- When a loaded lift table is fully down, its inner arm should settle on the cross beam below it. This part fills the space between the two.
- Datum: the flat top of the beam, which is 120 mm wide, at a point 65 mm from its front edge.
- There the arm's underside is 13.8 mm above the beam and rises towards the rear at 7.8 degrees. It is flat over a width of 28 mm.
- Unloaded, the arm must not quite touch.
- Load: up to 14 kN straight down, at rest.
- 24 a year, indoors.

A slice of 30 mm square S355 bar is enough. The saw cuts its top at 7.8 degrees, so the arm lands on a face and not on an edge; no milling is needed.

The height is 13.5 mm in the middle, from 11.4 mm at the front to 15.5 mm at the rear. This leaves 0.3 mm under the unloaded arm, which closes as the arms bend under load.

The 30 mm width covers the 28 mm flat of the arm. Over 28 x 30 mm, 14 kN presses with 17 MPa. The pad is welded to the beam and painted with it.

The model, in CadQuery:

```python
"""Rest pad."""

import math
import cadquery as cq

RAIL_TOP = 22  # the lift stands on a rail cart; heights count from the tips of its wheel flanges, 22 below the top of the rails
CHASSIS_Z = RAIL_TOP + 240
BASE_T = 5
FLOOR_Z = CHASSIS_Z + BASE_T
PLATFORM_Z = CHASSIS_Z + 236
PLATFORM_T = 6
CEILING_Z = PLATFORM_Z - PLATFORM_T
ARM_HALF = 950
ROLLER_D = 70
ARM = (120, 60, 8, 16)
PIN_OFFSET = 26
LOWER_BEAM, LOWER_BEAM_AT = (120, 60), (860, 14)  # the cross beam's width and height, and its middle from the scissors' centre pin, along and across the outer arms
PAD_W, PAD_U, PAD_GAP = 30, 865, 0.3  # the inner arms settle on the lower beam under load
LOW_Z, HIGH_Z = FLOOR_Z + ROLLER_D / 2, CEILING_Z - ROLLER_D / 2
SHUT = math.degrees(math.asin((HIGH_Z - LOW_Z) / 2 / ARM_HALF))
SKEW = math.degrees(math.asin(PIN_OFFSET / ARM_HALF))
PAD_SLOPE = 2 * SHUT - SKEW
PAD_V = LOWER_BEAM_AT[1] + LOWER_BEAM[1] / 2
PAD_H = PAD_U * math.tan(math.radians(PAD_SLOPE)) - ARM[0] / 2 / math.cos(math.radians(PAD_SLOPE)) - PAD_V - PAD_GAP
width = PAD_W
height = PAD_H
slope = PAD_SLOPE

rise = width / 2 * math.tan(math.radians(slope))
result = (
    cq.Workplane("XZ")
    .polyline([(-width / 2, 0), (width / 2, 0), (width / 2, height + rise), (-width / 2, height - rise)])
    .close()
    .extrude(width / 2, both=True)
)
```
